A sprung tongue locks the right end of a truck's hollow front beam into the compartment wall. Distances are from the truck's middle, heights from the beam's axis.

- Beam: inside 25 deep, 30 high, corners 1.5; it ends at 304.
- Wall at 330: slot 9 wide, from 16.5 below to 9.5 above. Enter it by 10 or more; a 16 pull must clear the wall.
- Load: 450 N front to back, more if jammed.
- Handle: two 8 mm legs, tapped M4, centred on 259, 3 ahead of the axis on top, leaning 15° forward. Their spacing of 62 may be 0.8 out.
- Return spring: 20 outside, seated at 218, up to 40 N.
- M4 interlock rod: enters the inner end at 214, 11 above and 8.5 ahead of the axis.
- Sprung catch: 12.8 diameter, at 272, from behind; its spring seats 24 inside the beam's rear face.
- 1,200 a year.

One piece of C45 bar, milled from both sides, is slider, bolt and handle mount together. The body is 24.6 × 29.6, which leaves 0.2 all round in the beam, and 1.5 chamfers clear the tube's inner corners. It runs from 214 to 301, long enough to hold both handle legs and the catch.

The blade is 8 thick and 23.8 high, and ends at 341. That puts 11 into the wall, and a pull of 16 brings the tip back to 325, 5 clear. From body to wall the lever is 29: 450 × 29 / (23.8 × 8² / 6) = 51 N/mm², which leaves room for a jammed truck. The tip's corners are rounded to find the slot.

The handle's sockets are slots, 9 × 8.1. Their length takes up the error in the legs' spacing, while their close sides hold the legs front to back. The M4 screws come from below through 4.8 holes, so they can follow the legs. A pocket 4 deep keeps the return spring centred.

The model, in CadQuery:

```python
"""Right tongue, about the beam's axis at the handle's middle, 259 from the truck's middle; X runs outward, Y to the rear, Z up."""

from math import cos, radians, sin
import cadquery as cq

BEAM_HALF = 304
BEAM_DEPTH = 30
BEAM_HEIGHT = 35
BEAM_WALL = 2.5
BEAM_Y = -BEAM_DEPTH / 2
HANDLE_X = 259
HANDLE_SPAN = 62
HANDLE_D = 8
HANDLE_SUNK = 13
HANDLE_LEAN = 15
HANDLE_Y = -3
HANDLE_WEB = 8
HANDLE_SCREW_HOLE = 4.8
HANDLE_COUNTERBORE = 8
HANDLE_SOCKET = (HANDLE_D + 1, HANDLE_D + 0.1)  # slots: their length takes up the span of the bent legs, their sides hold the legs front to back
TONGUE_TIP = 341
TONGUE_ROOT = 214
BAR_X = 139
BAR_W = 30
TONGUE_SEATS = (BAR_X + BAR_W / 2 - 3, TONGUE_ROOT + 4)  # x of the return spring's ends, from the truck's middle: on a guide bar fixed to the beam, in a pocket of the tongue
TONGUE_BLADE, FILLING_PLAY, FILLING_EDGE = 8, 0.4, 1.5
TONGUE_SHOULDER = BEAM_HALF - 3 - HANDLE_X  # from the handle's middle
TONGUE_ROD_D = 4
TONGUE_ROD_AT = (-8.5, 11)
TONGUE_ROD_THREAD = 8
CATCH_X = 272
CATCH_D = 13
CATCH_POCKET = 9
TONGUE_SPRING = (1.6, 20, 9, 85, TONGUE_SEATS[1] - TONGUE_SEATS[0])
CATCH_SPRING = (0.8, 9, 5, 24, 15)

root, tip, shoulder = TONGUE_ROOT - HANDLE_X, TONGUE_TIP - HANDLE_X, TONGUE_SHOULDER
edge = BEAM_HEIGHT / 2 - BEAM_WALL - FILLING_PLAY / 2

# The section of what slides in the beam.
filling = (
    cq.Workplane("YZ", origin=(root, 0, 0))
    .rect(BEAM_DEPTH - 2 * BEAM_WALL - FILLING_PLAY, 2 * edge)
    .extrude(shoulder - root)
    .edges("|X")
    .chamfer(FILLING_EDGE)
)

blade = (
    cq.Workplane("XZ")
    .moveTo(shoulder - 1, -edge)
    .lineTo(tip - 3, -edge)
    .tangentArcPoint((tip, -edge + 3), relative=False)
    .lineTo(tip, 0)
    .tangentArcPoint((tip - 9, 9), relative=False)
    .lineTo(shoulder + 5.5, 9)
    .tangentArcPoint((shoulder, 9 + 5.5), relative=False)
    .lineTo(shoulder, edge)
    .lineTo(shoulder - 1, edge)
    .close()
    .extrude(TONGUE_BLADE / 2, both=True)
)

spring_pocket = (
    cq.Workplane("YZ", origin=(root, 0, 0))
    .circle((TONGUE_SPRING[1] + 1) / 2)
    .extrude(TONGUE_SEATS[1] - TONGUE_ROOT)
)
rod_hole = (
    cq.Workplane("YZ", origin=(root, 0, 0))
    .center(*TONGUE_ROD_AT)
    .circle(TONGUE_ROD_D / 2)
    .extrude(TONGUE_ROD_THREAD + 3)
)

catch_bottom = -BEAM_Y - CATCH_POCKET - CATCH_SPRING[4]
catch_hole = (
    cq.Workplane("XZ", origin=(CATCH_X - HANDLE_X, catch_bottom, 0))
    .circle(CATCH_D / 2)
    .extrude(catch_bottom - BEAM_DEPTH)
)

HANDLE_SEAT = cq.Plane(
    origin=(0, HANDLE_Y, BEAM_HEIGHT / 2 - BEAM_WALL / 2),
    xDir=(1, 0, 0),
    normal=(0, -sin(radians(HANDLE_LEAN)), cos(radians(HANDLE_LEAN))),
)
sockets = (
    cq.Workplane(HANDLE_SEAT)
    .rarray(HANDLE_SPAN, 1, 2, 1)
    .slot2D(*HANDLE_SOCKET)
    .extrude(HANDLE_SUNK, both=True)
)
screw_holes = (
    cq.Workplane(HANDLE_SEAT)
    .workplane(offset=-HANDLE_SUNK - HANDLE_WEB)
    .rarray(HANDLE_SPAN, 1, 2, 1)
    .circle(HANDLE_SCREW_HOLE / 2)
    .extrude(BEAM_HEIGHT / 2, both=True)
)
counterbores = (
    cq.Workplane(HANDLE_SEAT)
    .workplane(offset=-HANDLE_SUNK - HANDLE_WEB)
    .rarray(HANDLE_SPAN, 1, 2, 1)
    .circle(HANDLE_COUNTERBORE / 2)
    .extrude(-BEAM_HEIGHT)
)

result = (
    filling.union(blade)
    .cut(spring_pocket)
    .cut(rod_hole)
    .cut(catch_hole)
    .cut(sockets)
    .cut(screw_holes)
    .cut(counterbores)
)
```
